- A shelf in a small drone's electronics stack: it carries a light board above the flight controller.
- Datum: stack's centre, at the shelf's underside.
- Below: four posts, 4 mm across, tapped M2, on a 30.5 mm square.
- Above: the light board, 25 mm square, with M2 holes on a 20 mm square. Its solder joints need 1 mm of air. It comes off for repair, with screws from above.
- The flight controller is 28 mm square, its top 2.6 mm below the datum. A socket 9 wide, 4.3 deep and 2.9 high sits in the middle of its +y edge. A USB plug, 10.6 x 8.5, enters in the middle of the −x edge. Both are used with the shelf in place.
- Loads: a few grams, shaken in 2 m falls.
- Every gram counts in flight.
- 3,000 a year.

The shelf carries little, so it can be thin: 1 mm aluminium 7075-T6, routed from sheet and stiff enough over a 30.5 span.

The body is 28 square, like the controller below. Four ears, 6.5 wide, reach out to the posts, which saves the weight of a full square of that size.

The socket under the +y edge is 2.9 high in a gap of 2.6, so a plain plate would sit on it. A notch 12 wide and 6 deep clears it. A second one on the −x edge lets the USB plug in. Their corners have 2.5 radii for the cutter.

M2 threads in 1 mm of sheet would have only two and a half turns. The four holes on the 20 square are therefore 3.2, for press nuts whose 1 mm bodies also space the light board. The ears have plain 2.2 holes for the post screws. There is a 10 mm window in the middle.

The part in CadQuery (millimetres):

```python
"""Top plate."""

from math import sqrt
import cadquery as cq

FRAME_FILLET = 4
M2_CLEAR = 2.2
STACK_HOLES, POST_HOLES = 20, 30.5
SPACER_SHANK_D = 3.2
TOP_SIDE, TOP_T, TOP_EAR_D, TOP_WINDOW = 28, 1, 6.5, 10
TOP_NOTCH, TOP_NOTCH_R = 12, 2.5  # over the flight controller's two sockets


def square(side):
    return [(x * side / 2, y * side / 2) for x, y in ((1, 1), (-1, 1), (-1, -1), (1, -1))]


plate = cq.Workplane("XY").rect(TOP_SIDE, TOP_SIDE).extrude(TOP_T)
for angle in (45, -45):
    ears = (
        cq.Workplane("XY")
        .slot2D(POST_HOLES * sqrt(2) + TOP_EAR_D, TOP_EAR_D, angle)
        .extrude(TOP_T)
    )
    plate = plate.union(ears)

# the inner corners, where the ears leave the square
reach = TOP_SIDE / 2 + 0.1
plate = (
    plate.edges("|Z")
    .edges(cq.selectors.BoxSelector((-reach, -reach, -1), (reach, reach, TOP_T + 1)))
    .fillet(FRAME_FILLET)
)

notches = (
    cq.Workplane("XY")
    .pushPoints([(0, TOP_SIDE / 2), (-TOP_SIDE / 2, 0)])
    .rect(TOP_NOTCH, TOP_NOTCH)
    .extrude(TOP_T)
    .edges("|Z")
    .fillet(TOP_NOTCH_R)
)

result = (
    plate.cut(notches)
    .faces(">Z")
    .workplane(origin=(0, 0, 0))
    .hole(TOP_WINDOW)
    .pushPoints(square(POST_HOLES))
    .hole(M2_CLEAR)
    .pushPoints(square(STACK_HOLES))
    .hole(SPACER_SHANK_D)
)
```
